- Spacer that carries the rear end of an aircraft's equipment shelf on the foot of a steel battery box.
- Datum: the line through two M3 screws, 40 mm apart, which come up from below into tapped holes in the shelf.
- The box's foot is flat from 5.5 mm ahead of this line to 7.5 behind it. The box's wall rises 8.5 mm behind the line.
- The shelf's underside is 8.5 mm above the foot. Its tongue is 60 mm wide and ends 6.5 mm behind the line.
- Two nuts stand on the foot, 44 mm to each side of the middle.
- In a 5 g pull-out the shelf is pressed down with 60 N, 101 mm ahead of the screws. Assume no other support.
- Yearly need: two.

The shelf overhangs forward, so it tries to tip over the front edge of the foot. That edge is 95.5 mm behind the load and 5.5 mm ahead of the screws: 60 × 95.5 / 5.5 = 1,040 N, or 520 N in each screw. An M3 steel screw holds that, but the spacer must be stiff and must not creep under the clamping. That rules out a plastic block and points to aluminium.

It is a length of 15 by 10 mm flat bar, sawn, milled and drilled, 13 by 60 mm and 8.5 high. Bar isn't stocked in that section, and the height sets the shelf's level, so the milling can't be left out. The 13 mm reaches 6.5 mm to each side of the screws. In front this covers the whole foot and juts 1 mm past its edge, which adds no support; behind, it ends flush with the shelf's tongue and 1 mm short of the foot's bend.

The 60 mm matches the tongue's width and stays 11 mm clear of the nuts. Two plain holes of 3.4 mm pass the screws.

The model, in CadQuery:

```python
"""Shelf block."""

import cadquery as cq

CLEAR = {2: 2.4, 3: 3.4, 4: 4.5, 5: 5.5}  # clearance holes, by thread
TRAY_Z = -15
TRAY_T = 6
FLOOR = TRAY_Z + TRAY_T
NOSE_SHELF_Z = 3
NOSE_SCREWS = [(250.5, 20), (250.5, -20)]
BASE_T = 3
BOX_WALL = 0.5
BOX_Z = FLOOR + BASE_T
SHELF_BLOCK = (13, 60, NOSE_SHELF_Z - BOX_Z - BOX_WALL)  # on the front wall's foot, under the nose shelf's tongue

spacer = (
    cq.Workplane("XY")
    .rect(*SHELF_BLOCK[:2])
    .pushPoints([(0, y) for _, y in NOSE_SCREWS])
    .circle(CLEAR[3] / 2)
    .extrude(SHELF_BLOCK[2])
)

result = spacer
```
